Each arm of a folding quadcopter is a straight member from a pivot in the hub to a motor mount. Distances run outward from the pivot's axis: a catch supports the arm at 49.5 mm, the mount grips it from 197.5 mm to a shoulder at 225.5 mm, and the motor's axis is at 267.5 mm. Catch and mount fit a round outside of 16 mm. The pivot is an upright 5 mm sleeve, on which a block bonded round the arm's inner end turns; the arm itself must clear the sleeve, and may reach 9 mm behind it. Three 16 AWG motor leads with 3.5 mm plugs run inside. The motor lifts with 15 N, and should rise no more than 1 mm from the arm's own bending. Yearly need: 12,000.

Bending is greatest at the catch: 15 N × 218 mm = 3,270 N mm. A 6061 aluminium tube, 16 mm outside and 14.4 mm inside, has a section modulus of 138 mm³, so the stress is only 24 MPa. It bends 0.8 mm at the motor, inside the 1 mm allowed. The 0.8 mm wall keeps it to 24 g, and the bore leaves 4.7 mm on each side of the sleeve for leads and plugs.

The tube is sawn to 234.5 mm, from 9 mm behind the pivot to the mount's shoulder. One 5.4 mm hole is drilled through both walls in a jig. It clears the 5 mm sleeve by 0.2 mm all round, so the bonded block is the bearing and the thin wall never rubs. The hole sits at the end support, where the bending moment is almost nil. Ends and hole are brushed before anodising, because the leads pass over those edges.

The model, in CadQuery:

```python
"""Arm tube. It runs along Z from its inner end at z = 0; the pivot's axis lies along X at z = 9."""

import math
import cadquery as cq

TUBE_D, TUBE_BORE = 16, 14.4  # outside and inside
WHEELBASE = 600
PIVOT = 23
PIVOT_R = PIVOT * math.sqrt(2)
ROOT_BACK = 9
TUBE_HOLE = 5.4
TUBE_END = -42
ARM_TUBE_L = round(WHEELBASE / 2 + TUBE_END - PIVOT_R + ROOT_BACK, 1)


def tube(d, bore, length):
    return cq.Workplane("XY").circle(d / 2).circle(bore / 2).extrude(length)


pivot_hole = (
    cq.Workplane("YZ")
    .center(0, ROOT_BACK)
    .circle(TUBE_HOLE / 2)
    .extrude(TUBE_D, both=True)
)
arm = tube(TUBE_D, TUBE_BORE, ARM_TUBE_L).cut(pivot_hole)

result = arm
```
